- Closes the front or the rear of the plinth under a free-standing control cabinet, and helps to carry it.
- It stands between two side plates whose inner faces are 504 mm apart. The cabinet's floor lies 98 mm above the ground.
- A mains cable of 11.5 mm comes down through the cabinet's floor, 127 mm from one side plate's inner face, and must get out at the front. Some customers will want it out at the rear.
- Load: about 100 kg of cabinet, 550 mm deep and 960 mm high, all of it on this part if the cabinet is tipped.
- Workshop floor, dust, brooms and boots.
- 300 needed a year.

This is a flat plate on edge, laser cut from 3 mm DC01 sheet, 504 × 98 mm, and welded along its top edge to the cabinet's floor. It needs no folds, since that weld holds its long edge straight.

Two slots of 130 × 42 mm with 10 mm corners let the cable out. One spans from 94 to 224 mm from the side plate, so the cable at 127 mm runs straight through it. The slots lie symmetrically, so the same plate fits front and rear either way round. They start 27 mm above the ground and leave a closed strip below and another above for the floor's weld. The mains cable lies on their rims, so these are brushed to a 0.3 mm edge break on both faces before the plinth is coated; a raw laser-cut edge could cut its sheath.

Across the slots 244 mm of width remain. With the whole 100 kg on it, that is 981 / (244 × 3) = 1.3 MPa while the plate is upright. Bending counts for more: with its weight about the middle, the tipped cabinet balances at about 30°, and 981 × sin 30° = 490 N then pushes the lower edge sideways. At the top of the slots, 69 mm up, that gives 490 × 69 / (244 × 3² / 6) = 92 MPa. DC01 may yield from 140 MPa, so the plate holds.

CAD program (CadQuery, mm):

```python
"""Plinth end. It stands on the ground at z = 0; x = 0 is the outer face of one side plate, whose inner face is at x = 3."""

import cadquery as cq

CABINET_WIDTH = 510
PLINTH = 98
PLINTH_T = 3
PLINTH_END_HOLES = [(97, 227), (283, 413)]
PLINTH_HOLE_Z = (27, 69)

start = PLINTH_T
end = CABINET_WIDTH - PLINTH_T
holes = PLINTH_END_HOLES

plate = (
    cq.Workplane("XY")
    .box(end - start, PLINTH_T, PLINTH, centered=False)
    .translate((start, 0, 0))
)

z0, z1 = PLINTH_HOLE_Z
for x0, x1 in holes:
    hole = (
        cq.Workplane("XY")
        .box(x1 - x0, PLINTH_T, z1 - z0, centered=False)
        .edges("|Y")
        .fillet(10)
        .translate((x0, 0, z0))
    )
    plate = plate.cut(hole)

result = plate
```
